Five buttons in the front of a monitor work small switches on a board behind it, each needing 1.6 N and 0.25 mm of travel, and 3,000 monitors are built a year. With the middle button as origin and heights counted from the board's front face, the switches stand 19.2 mm apart and 4.3 high; the 1 mm steel front has 11 mm holes in a recess whose back is at 6.5 and reaches 8.5 mm above and below the row, while round it the sheet's back is at 8. The board sits on 6 mm posts at (±28.8, −13), and the part lies close to live electronics in dry indoor air.

Five loose caps would each need placing and retaining. One strip places them all: each cap hangs on a springy arm from a common spine.

- **Caps:** 10.5 mm, with 0.25 mm of play in the holes, standing 0.6 mm proud of the recess. A pip behind each rests on its switch.
- **Arms:** 3 × 1.2 mm, free over about 10 mm. Moving a cap by 0.25 mm takes about 0.2 N, small beside the switch's 1.6, at about 5 MPa.
- **Play:** the arms lie 0.5 mm behind the recess, so the front cannot hold a switch down.
- **Spine:** at y = −16.5, outside the recess, so it can lie on the flat sheet.
- **Collars:** two, of 6.3 mm bore, slip over the board's posts. They fill the 8 mm between sheet and board but for 0.1, so fitting the board locks the strip in without screws.

It is injection-moulded in flame-retardant ABS, because of the electronics, and gated at the spine.

The part in OpenSCAD (millimetres):

```openscad
/* Menu key. Five caps on springy arms, whose front faces are z = 0; the spine lies on the bezel, and the board shuts its collars in.

The board's front face is at z = -6, and z points out of the monitor's front. The constants that end in _Z count the other way,
from the middle of the monitor's thickness toward its back. */

$fn = 96;

T = 1;
POST_D = 6;
DRAFT = 1;
SWITCH_H = 4.3;
MENU_PLAY = 0.5;
LID_H = 21;
FACE_Z = -LID_H / 2;
INSIDE_Z = FACE_Z + T;
MENU_DEPTH = 1.5;
MENU_PITCH = 19.2;
MENU_KEY_D = 10.5;
MENU_KEYS = [for (i = [-2:2]) [MENU_PITCH * i, 0]];
MENU_HOLES = [for (s = [-1, 1], y = [-13, 13]) [s * 1.5 * MENU_PITCH, y]];
// the five keys are one strip, on two of the board's posts
MENU_ARM_W = 3;
MENU_WALL = 1.2;
MENU_SPINE = 2;
MENU_COLLAR = [8.6, POST_D + 0.3];
MENU_SPINE_Y = -16.5;
LID_POST_H = 8;
LID_BOARD_Z = INSIDE_Z + LID_POST_H;
MENU_KEY_Z = INSIDE_Z + MENU_DEPTH + MENU_PLAY;

eps = 0.01;

r = MENU_KEY_D / 2;
back = -MENU_WALL;
face = MENU_KEY_Z - INSIDE_Z;
crown = MENU_PLAY + T + 0.6;
pip = MENU_KEY_Z - (LID_BOARD_Z - SWITCH_H);
end = face + 0.1 - LID_POST_H;
outer = MENU_COLLAR[0] / 2;
bore = MENU_COLLAR[1] / 2;
posts = [for (at = MENU_HOLES) if (at[1] < 0) at];
arm_end = -r + MENU_WALL / 2;

module copies(places) {
    for (at = places) translate(at) children();
}

module cap() {
    rotate_extrude()
        polygon([
            [0, pip], [0.9, pip], [1, crown - MENU_WALL],
            [r - MENU_WALL - 0.05, crown - MENU_WALL], [r - MENU_WALL, back], [r, back],
            [r - 0.05, crown - 0.3], [r - 0.4, crown], [0, crown]
        ]);
}

module collar() {
    rotate_extrude()
        polygon([
            [bore + 0.05, end], [outer - 0.05, end], [outer, back],
            [outer - 0.05, face], [bore + 0.05, face], [bore, back]
        ]);
}

module spine() {
    size = [2 * (MENU_KEYS[len(MENU_KEYS) - 1][0] + MENU_ARM_W), MENU_SPINE];
    inset = (face - back) * tan(DRAFT);
    translate([0, MENU_SPINE_Y, back])
        linear_extrude(face - back, scale = [1 - 2 * inset / size[0], 1 - 2 * inset / size[1]])
            square(size, center = true);
}

module holes() {
    copies(posts)
        translate([0, 0, back - eps])
            cylinder(r = bore + 0.5, h = face - back + 2 * eps);
}

module arms() {
    copies(MENU_KEYS)
        translate([-MENU_ARM_W / 2, MENU_SPINE_Y, back])
            cube([MENU_ARM_W, arm_end - MENU_SPINE_Y, -back]);
}

union() {
    difference() {
        spine();
        holes();
    }
    arms();
    copies(MENU_KEYS) cap();
    copies(posts) collar();
}
```
